- Closes a grease-filled gear room in a robot arm and carries the motor that drives it.
- Datum: the large gear's axis; x toward the motor, in mm.
- Ledge: Ø180 round the datum, with a tail to x = 181, about 96 wide at its end. M4 threads: seven, five of them on radius 82, two at (153, ±28).
- Two locating pins, Ø6, stand in the ledge at (−7, ±82).
- Motor axis at x = 105, to be held true for the gear mesh. Motor: pilot Ø70, four M6 screws on Ø90, 3.8 kg, 106 long.
- Its pinion, Ø84, begins 9 mm below the motor's flange.
- A cable leaves the ledge at (170, 34) through a Ø17 grommet, which stays uncovered.
- Needs a grease filling point, with three M5 threads for its plate.
- 200 a year.

Gear mesh decides this part: whatever moves the lid moves the motor. So it lies metal to metal on its ledge, and two reamed Ø6 holes on the pins fix its place. The M4 screws only hold it down.

The pinion is wider than the motor's pilot and must fit under the lid. At 8 mm thick, the plate clears it by 1 mm and still gives the motor's M6 screws more than a diameter of thread.

It is milled from 6061-T6 plate, with the Ø70 pilot bore and the pin holes finished in one clamping, so that their distances don't depend on a second set-up. An O-ring groove round the bore seals the motor's flange. The M5 and M6 threads run through to the grease outside that ring, so their screws go in with threadlocker; liquid sealant closes the joint on the ledge.

The outline follows the ledge with 1.5 mm of play and stops at x = 158.5, short of the cable's grommet. An M6 thread among three M5 ones forms the filling point.

The part in build123d (millimetres):

```python
"""Gear lid. It carries motor 3, and lies metal to metal on its ledge.

The large gear's axis is at (815, 0) here, and x runs away from the motor: the brief's (x, y) is (815 - x, -y).
The ledge is at z = 0, and the motor stands on the upper face."""

import math
from dataclasses import dataclass
from build123d import *

ARM_LENGTH = 815


def polar(r, degrees, centre=(0, 0)):
    return (centre[0] + r * math.cos(math.radians(degrees)), centre[1] + r * math.sin(math.radians(degrees)))


FLIP = Rot(180, 0, 0)


def outline(points, on=Plane.XY):
    """A face through corners (x, y) or (x, y, radius)."""
    with BuildSketch() as sketch:
        Polygon(*[p[:2] for p in points], align=None)
        for p in points:
            if len(p) > 2:
                fillet(sketch.vertices().sort_by_distance((p[0], p[1], 0))[0], p[2])
    face = sketch.face()
    return on.location * (face if face.normal_at().Z > 0 else -face)


def prism(face, z0, z1):
    return Solid.extrude(Pos(0, 0, z0) * face, (0, 0, z1 - z0))


def chamfered(profile):
    """Corners (d, z) or (d, z, chamfer) of a turned section, with each chamfer drawn out as two corners."""
    out = []
    for k, (d, z, *size) in enumerate(profile):
        for other in (profile[k - 1], profile[(k + 1) % len(profile)]) if size else ():
            step = size[0] / math.hypot((other[0] - d) / 2, other[1] - z)
            out.append((d + (other[0] - d) * step, z + (other[1] - z) * step))
        out += [] if size else [(d, z)]
    return out


def half_section(profile):
    """The sketch of a turned piece, from corners (diameter, z)."""
    return outline([(d / 2, z) for d, z in chamfered(profile)], Plane.XZ)


def bolt_circle(d, count, start=0, centre=(0, 0)):
    return [polar(d / 2, start + 360 * k / count, centre) for k in range(count)]


def both_sides(points):
    return [(x, s * y) for x, y in points for s in (1, -1)]


def cut(*solids):
    add(list(solids), mode=Mode.SUBTRACT)


PITCH = {3: 0.5, 4: 0.7, 5: 0.8, 6: 1, 8: 1.25, 10: 1.5, 16: 2}
CLEARANCE = {3: 3.4, 4: 4.5, 5: 5.5, 6: 6.6, 8: 9, 10: 11}
COUNTERBORE = {3: 6, 4: 8, 5: 10, 6: 11, 8: 14, 10: 17}
TAP_DRILL = {3: 2.5, 4: 3.3, 5: 4.2, 6: 5, 8: 6.8, 10: 8.5, 16: 14}
HERE = Location()


def facing(z, way, on=HERE, at=(0, 0)):
    """A frame at a point of the level z, with its Z out of the face: way is 1 if the face looks up, -1 if down."""
    return on * Pos(*at, z) * (HERE if way > 0 else FLIP)


@dataclass
class Holes:
    """A pattern of holes that go in at the level z. kind: drilled, flat, reamed, tapped or tapped through; sink: a counterbore's diameter and depth; cone: a countersink's diameter."""
    at: list
    z: float
    way: int
    d: float
    depth: float
    kind: str = "drilled"
    sink: tuple = ()
    on: Location = None
    cone: float = 0

    @property
    def frames(self):
        return [facing(self.z, self.way, self.on or HERE, p) for p in self.at]

    @property
    def drilled_depth(self):
        return self.depth + (3 * PITCH[self.d] if self.kind == "tapped" else 0)

    def solids(self):
        steps = [(self.d, self.depth)] + ([self.sink] if self.sink else []) + ([(TAP_DRILL[self.d], self.drilled_depth)] if self.kind == "tapped" else [])
        steps.sort(reverse=True)
        corners = [c for (d, deep), above in zip(steps, [0] + [s[1] for s in steps]) for c in ((d, -above), (d, -deep))]
        if self.cone:
            corners[:1] = [(self.cone, 0), (self.d, (self.d - self.cone) / 2)]
        hole = Solid.revolve(half_section([(0, 0), *corners, (0, corners[-1][1])]), 360, Axis.Z)
        return [frame * hole for frame in self.frames]

    def threads(self):
        ends = [[[round(v, 3) for v in (frame * Pos(0, 0, -deep)).position] for deep in (0, self.depth)] for frame in self.frames]
        return [{"male": False, "d": self.d, "pitch": PITCH[self.d], "from": a, "to": b} for a, b in ends]


def tapped(at, z, way, size, depth, through=False, on=None):
    return Holes(at, z, way, size, depth, "tapped through" if through else "tapped", (), on)


def clear(at, z, way, size, depth, sunk=0, on=None):
    return Holes(at, z, way, CLEARANCE[size], depth, "drilled", (COUNTERBORE[size], sunk) if sunk else (), on)


def reamed(at, z, way, d, depth, on=None):
    return Holes(at, z, way, d, depth, "reamed", (), on)


@dataclass
class Seat:
    """What the mill takes out between the levels top and floor: a bore of diameter shape, or a pocket of that outline.
    island: a spigot's diameter that stays; fit: the wall locates something; lead: the chamfer at its mouth; open: the cutter may run over the outline."""
    name: str
    shape: object
    top: float
    floor: float
    at: tuple = (0, 0)
    island: float = 0
    fit: bool = False
    lead: float = 0
    open: bool = False
    on: Location = None

    @property
    def way(self):
        return 1 if self.top > self.floor else -1

    def solids(self):
        if isinstance(self.shape, Face):
            return [(self.on or HERE) * prism(self.shape, self.top, self.floor)]
        d, deep = self.shape, abs(self.top - self.floor)
        mouth = [(d, -self.lead), (d + 2 * self.lead, 0)] if self.lead else [(d, 0)]
        return [facing(self.top, self.way, self.on or HERE, self.at) * Solid.revolve(half_section([(self.island, 0), (self.island, -deep), (d, -deep), *mouth]), 360, Axis.Z)]


def machine(features):
    for feature in features:
        cut(*feature.solids())


MODULE = 2
WHEEL_3 = 65
PINION_3 = 40
O_RING = (2.8, 1.5)  # groove for a cord of 2
CLUSTER, CLUSTER_PLUG = [(-23, 85), (0, 85), (23, 85)], (0, 68)
KEYHOLE_D = 180
KEYHOLE_END = 634
GEAR_LID_END = 655
GEAR_LID = 8
ELBOW_AT = (ARM_LENGTH, 0)
MOTOR_3_AT = (ARM_LENGTH - MODULE * (WHEEL_3 + PINION_3) / 2, 0)
PIN_HEAD = (6, 7)
GEAR_LID_SCREWS = [*(polar(82, a, ELBOW_AT) for a in (8, -52, 52, 115, -115)), *both_sides([(662, 28)])]
GEAR_LID_DOWELS = [polar(82, a, ELBOW_AT) for a in (85, -85)]  # a round pin and a diamond pin fix the centres of the spur pair


def keyhole(inset=0, end=KEYHOLE_END):
    wide = lambda x: 48 + (x - KEYHOLE_END) * 0.11 - inset
    with BuildSketch() as side:
        with Locations(ELBOW_AT):
            Circle(KEYHOLE_D / 2 - inset)
        add(outline([(end + inset, -wide(end), 16 - inset), (780, -wide(780)), (780, wide(780)), (end + inset, wide(end), 16 - inset)]))
        fillet(side.vertices().filter_by(lambda v: 740 < v.X < 790), 12 + inset)
    return side.face()


ELBOW_CLUSTER = Pos(855, -75)
GEAR_LID_WORK = [
    Seat("pilot of motor 3", 70, GEAR_LID, -0.5, MOTOR_3_AT, fit=True, lead=0.5),
    Seat("O-ring groove", 76 + O_RING[0], GEAR_LID, GEAR_LID - O_RING[1], MOTOR_3_AT, island=76 - O_RING[0]),
    reamed(GEAR_LID_DOWELS, GEAR_LID, 1, PIN_HEAD[0], GEAR_LID),
]
GEAR_LID_JIG = [
    clear(GEAR_LID_SCREWS, GEAR_LID, 1, 4, GEAR_LID),
    tapped(bolt_circle(90, 4, 45, MOTOR_3_AT), GEAR_LID, 1, 6, GEAR_LID, True),
    tapped(CLUSTER, GEAR_LID, 1, 5, GEAR_LID, True, ELBOW_CLUSTER),
    tapped([CLUSTER_PLUG], GEAR_LID, 1, 6, GEAR_LID, True, ELBOW_CLUSTER),  # grease goes in here; the old leaves by a drain elsewhere in the joint
]


def gear_lid_outline():
    return keyhole(1.5, GEAR_LID_END)


face = gear_lid_outline()
thick = GEAR_LID
work = GEAR_LID_JIG + GEAR_LID_WORK

with BuildPart() as plate:
    extrude(face, thick, dir=(0, 0, 1))
    machine(work)

result = plate.part
```
